- Closes a hand hole in the side of a robot's forearm, and holds the fittings by which cables go in and out.
- Datum: the middle of the opening, which is 130 × 64 mm. Round it the casting has a pad, milled flat, of 161 × 101 mm, with four M5 threads on a 140 × 80 mm rectangle.
- Two bought fittings, one for a corrugated conduit and one for three cables. Each has a 66 mm square flange, a spigot for a 48 mm hole, and four M4 screws on a 52 mm square that reach 6 mm below the flange.
- Cables come with their plugs on, which go through the 48 mm holes one at a time.
- The conduit tugs as the arm moves.
- Needed: 100 a year, for dusty halls. The hollow behind the cover holds cables but no terminals, and has other open holes, so the cover need not seal it.

A flat plate is all that the fittings and the opening ask for. It is laser cut from 4 mm S235, tapped and painted, with no tooling to pay for.

The outline is 160 × 100 mm with 10 mm corners, within 1 mm of the pad's edge all round. The two 48 mm holes lie 35 mm to each side of the middle. Their flanges then stand 4 mm apart, and 22 mm of plate remains between the holes.

The fittings' screws go into threads in the plate itself, so nobody has to hold nuts inside the arm. At 4 mm, an M4 thread has more than five turns. All eight threads lie over the opening, so the screw ends stand free of the casting.

The model, in build123d:

```python
"""Inlet cover."""

from math import acos, atan2, copysign, cos, degrees, hypot, pi, radians, sin, tan
from typing import NamedTuple
from build123d import *

STOCK = 4  # on cast faces that are machined
LEAD_IN = 0.8
PITCH = {3: 0.5, 4: 0.7, 5: 0.8, 6: 1, 8: 1.25, 10: 1.5, 12: 1.75, 16: 2, 20: 2.5}
TAP_DRILL = {3: 2.5, 4: 3.3, 5: 4.2, 6: 5, 8: 6.8, 10: 8.5, 12: 10.2, 16: 14, 20: 17.5}
CLEARANCE = {3: 3.4, 4: 4.5, 5: 5.5, 6: 6.6, 8: 9, 10: 11, 12: 13.5, 16: 17.5, 20: 22}
SPOT_FACE = {4: 8, 5: 10, 6: 11, 8: 15, 10: 18, 12: 22, 16: 28, 20: 33}


def up(x, y, z):
    return Plane((x, y, z), (1, 0, 0), (0, 0, 1))


def polar(length, angle, start=(0, 0)):
    return start[0] + length * cos(radians(angle)), start[1] + length * sin(radians(angle))


def grid(w, h):
    return tuple((x, y) for x in sorted({-w / 2, w / 2}) for y in sorted({-h / 2, h / 2}))


CENTRE = ((0, 0),)


class Bore(NamedTuple):
    """A round cut from `stock` above a face to `depth` under it. With no depth it only faces."""
    at: Plane
    d: float
    depth: float = 0
    cored: float = 0  # what is open before the cut
    stock: float = STOCK
    fit: bool = False  # H7, with a lead-in
    spigot: float = 0  # what is left standing in the middle
    points: tuple = CENTRE
    lead_in: float = LEAD_IN


class Flat(NamedTuple):
    """A milled rectangle."""
    at: Plane
    w: float
    h: float
    stock: float = STOCK
    corner: float = 12


class Holes(NamedTuple):
    at: Plane
    points: tuple
    d: float
    depth: float
    thread: float = 0  # tapped so deep; d is then the thread's size
    reamed: bool = False
    fine: float = 0  # the pitch, if not coarse

    @property
    def drill(self):
        return self.d - self.fine if self.fine or not self.thread else TAP_DRILL[self.d]


class Screws(NamedTuple):
    """A set of screws whose heads bear on `at`, and whose threads begin `grip` under it."""
    at: Plane
    points: tuple
    d: int
    length: int
    grip: float
    standard: str = "ISO4762"

    @property
    def name(self):
        return f"{self.standard} M{self.d}x{self.length}"

    def on(self, plane):
        return self._replace(at=Plane(plane.location * self.at.location))

    def through(self, sunk=0):
        return Holes(self.at.offset(sunk), self.points, CLEARANCE[self.d], sunk + self.grip + STOCK + 1)

    def tapped(self, wall=0):
        """Blind, or right through a wall."""
        thread = round(max(self.length - self.grip, wall + 1) + 2 * PITCH[self.d])
        return Holes(self.at.offset(-self.grip), self.points, self.d, thread + round(3 * PITCH[self.d]), thread)

    def seats(self, sunk=STOCK):
        return Bore(self.at, SPOT_FACE[self.d], stock=sunk, points=self.points)

    def places(self, *frames):
        return [frame * self.at.location * Pos(*point) for frame in frames for point in self.points]


class Hub(NamedTuple):
    """In an outline, a circle that it wraps. A plain (x, y, r) is a corner, rounded by r."""
    x: float
    y: float
    r: float


SHEET = 4
COVER = (160, 100)
COVER_SCREWS = Screws(up(0, 0, SHEET), grid(140, 80), 5, 12, SHEET, "ISO7380")
ENTRY_HOLE = 48
CONDUIT_INLET = up(35, 0, SHEET)
INLET_ENTRY = up(-35, 0, SHEET)
INLET_SCREWS = Screws(up(0, 0, 6), grid(52, 52), 4, 12, 6, "ISO7380")


def normals(circles):
    """The outward direction of each straight that joins one circle of an outline to the next."""
    return [atan2(b[1] - a[1], b[0] - a[0]) - acos((a[2] - b[2]) / hypot(b[0] - a[0], b[1] - a[1])) for a, b in zip(circles, [*circles[1:], circles[0]])]


def outline(nodes, inset=0, z=0):
    """A closed wire of arcs and tangents, anticlockwise round hubs and rounded corners."""
    ways = normals([node if isinstance(node, Hub) else (*node[:2], 0) for node in nodes])
    arcs = []
    for k, node in enumerate(nodes):
        x, y, r = node
        sweep = (ways[k] - ways[k - 1]) % (2 * pi)
        if not isinstance(node, Hub):
            sweep -= 2 * pi * (sweep > pi)
            r = copysign(r, sweep)
            x, y = polar(-r / cos(sweep / 2), degrees(ways[k - 1] + sweep / 2), (x, y))
        arcs.append([(*polar(r - inset, degrees(ways[k - 1] + sweep * part), (x, y)), z) for part in (0, 0.5, 1)])
    return Wire([edge for before, arc in zip([arcs[-1], *arcs], arcs) for edge in (Edge.make_line(before[2], arc[0]), Edge.make_three_point_arc(*arc))])


def oblong(w, h, r, x=0, y=0):
    return tuple((x + i * w / 2, y + j * h / 2, r) for i, j in ((-1, -1), (1, -1), (1, 1), (-1, 1)))


def prism(nodes, z0, z1, at=Plane.XY):
    return Solid.extrude(Face(outline(nodes, z=z0)), (0, 0, z1 - z0)).moved(at.location)


def spun(points, at=Plane.XY):
    """A body of revolution about the plane's z, through (radius, z) or (radius, z, corner radius)."""
    section = Face(Wire.make_polygon([(p[0], 0, p[1]) for p in points]))
    for r, z, corner in (p for p in points if len(p) == 3):
        section = section.fillet_2d(corner, [section.vertices().sort_by_distance((r, 0, z))[0]])
    return Solid.revolve(section, 360, Axis.Z).moved(at.location)


def drill_point(d):
    return d / 2 / tan(radians(59))


def machine(*cuts):
    """Takes bores, flats and holes out of the part that is being built."""
    for cut in cuts:
        if isinstance(cut, Flat):
            add(prism(oblong(cut.w, cut.h, cut.corner), 0, cut.stock + 1, cut.at), mode=Mode.SUBTRACT)
            continue
        r = cut.d / 2
        if isinstance(cut, Holes):
            core = cut.drill / 2
            wall = [(r, 0), (r, -cut.thread), (core, -cut.thread)] if cut.thread else [(r, 0)]
            section = [(0, 0), *wall, (core, -cut.depth), (0, -cut.depth - drill_point(2 * core))]
        else:
            top = cut.stock + 1
            wall = [(r + cut.lead_in, top), (r + cut.lead_in, 0), (r, -cut.lead_in)] if cut.fit and cut.lead_in else [(r, top)]
            section = [(cut.spigot / 2, top), *wall, (r, -cut.depth), (cut.spigot / 2, -cut.depth)]
        tool = spun(section)
        add([tool.moved(cut.at.location * Pos(*point)) for point in cut.points], mode=Mode.SUBTRACT)


def plate_blank(size, corner, screws, window=None):
    with BuildSketch() as blank:
        RectangleRounded(*size[:2], corner)
        if window:
            RectangleRounded(*window, mode=Mode.SUBTRACT)
        with Locations(*screws.points):
            Circle(CLEARANCE[screws.d] / 2, mode=Mode.SUBTRACT)
    return blank.sketch


INLET_ENTRIES = (CONDUIT_INLET, INLET_ENTRY)


def cover_blank(entries=()):
    with BuildSketch() as blank:
        add(plate_blank(COVER, 10, COVER_SCREWS))
        for entry in entries:
            with Locations((entry.origin.X, 0)):
                Circle(ENTRY_HOLE / 2, mode=Mode.SUBTRACT)
    return blank.sketch


def entry_holes(entries):
    return [Holes(entry, INLET_SCREWS.points, INLET_SCREWS.d, SHEET + 4, SHEET + 2) for entry in entries]


with BuildPart() as cover:
    extrude(cover_blank(INLET_ENTRIES), SHEET)
    machine(*entry_holes(INLET_ENTRIES))

result = cover.part
```
